Closes the front of a single-acting 60 mm hydraulic cylinder and steadies its ram. There is no oil on this side of the piston, only the return spring and air.

Measured back from the cylinder's mouth:
- The mouth is threaded M64 x 1.5 for 11 mm and ends in a step at 14 mm. Nothing may stand out past the mouth.
- The ram's rod is 45 mm across and slides 111 mm. It must run on a non-metallic bearing.
- A shoulder on the ram, 49.5 mm across, meets the gland at full stroke. If the fitter keeps pumping, it pushes with 198 kN.
- The spring, 50.4 mm inside and 57.6 mm outside, presses on the rear face with up to 338 N.

Air must get out as the ram advances, and grit on the rod must stay out. The piece must come out for a change of seals. 1,000 a year.

The end stop sets the strength. The ram's shoulder meets the rear face on a ring from 46 to 49.5 mm, 263 mm², so 198 kN bears at 750 MPa. That calls for 42CrMo4 hardened to 45 HRC. The M64 thread shares the same load over 10.5 mm. Where it would strip, at 62.4 mm across, three quarters of that length is metal, so it carries about 130 MPa in shear. The piece is turned from tube and nickel plated.

It fills the 14 mm depth and sits flush. The bore is 45.2 mm, so the rod runs on the guide ring, which lies in a groove 5.6 mm wide and 1.45 mm deep. In front of it a groove, 49.8 mm across and 3.7 mm wide, holds the wiper.

Two 3 mm holes, 4 mm deep, take a pin spanner. They go on as 1.5 mm vents for the spring's room. The spring's end coil lies over them, so the air must leak past it, which needs a test.

The part in CadQuery (millimetres):

```python
"""Gland, built along z: the cylinder's mouth is at z = 169, and the gland reaches back from it toward z = 0."""

import cadquery as cq

MOUTH = 169
GLAND_D, PIN_D, PIN_R, PIN_ANGLE = 64, 3, 27.5, 130  # with two holes for a pin spanner
GLAND_T = 14
PIN_DEPTH, VENT_D = 4, 1.5  # the holes go on as vents to the spring's room
WIPER_D, WIPER_W, WIPER_AT = 49.8, 3.7, MOUTH - 5
RAM_D, RAM_PLAY = 45, 0.2
GUIDE_T = 1.55
GUIDE_W = 5.6
GLAND_GUIDE = MOUTH - 11.8
GLAND = MOUTH - GLAND_T
GLAND_OUTSIDE = [(GLAND_D / 2 - 0.9, GLAND), (GLAND_D / 2, GLAND + 0.9), (GLAND_D / 2, MOUTH - 0.5), (GLAND_D / 2 - 0.5, MOUTH)]
GLAND_INSIDE = [((RAM_D + RAM_PLAY) / 2 + 0.4, MOUTH), ((RAM_D + RAM_PLAY) / 2, MOUTH - 0.4), ((RAM_D + RAM_PLAY) / 2, GLAND + 0.4), ((RAM_D + RAM_PLAY) / 2 + 0.4, GLAND)]


def section(points):
    """The closed (radius, z) profile, to revolve."""
    return cq.Workplane("XZ").polyline(points).close()


def band(d1, d2, z, width):
    """The section of a ring or groove between two diameters."""
    return section([(d1 / 2, z), (d2 / 2, z), (d2 / 2, z + width), (d1 / 2, z + width)])


gland = (
    section(GLAND_OUTSIDE + GLAND_INSIDE)
    .revolve(360, (0, 0, 0), (0, 1, 0))
    .cut(band(RAM_D, RAM_D + 2 * GUIDE_T, GLAND_GUIDE, GUIDE_W).revolve(360, (0, 0, 0), (0, 1, 0)))
    .cut(band(RAM_D, WIPER_D, WIPER_AT, WIPER_W).revolve(360, (0, 0, 0), (0, 1, 0)))
)
gland = (
    gland.copyWorkplane(cq.Workplane("XY", origin=(0, 0, MOUTH)))
    .polarArray(PIN_R, PIN_ANGLE, 360, 2)
    .hole(PIN_D, PIN_DEPTH)
)
gland = (
    gland.copyWorkplane(cq.Workplane("XY", origin=(0, 0, MOUTH - PIN_DEPTH)))
    .polarArray(PIN_R, PIN_ANGLE, 360, 2)
    .cskHole(VENT_D, PIN_D, 118, GLAND_T)
)

result = gland
```
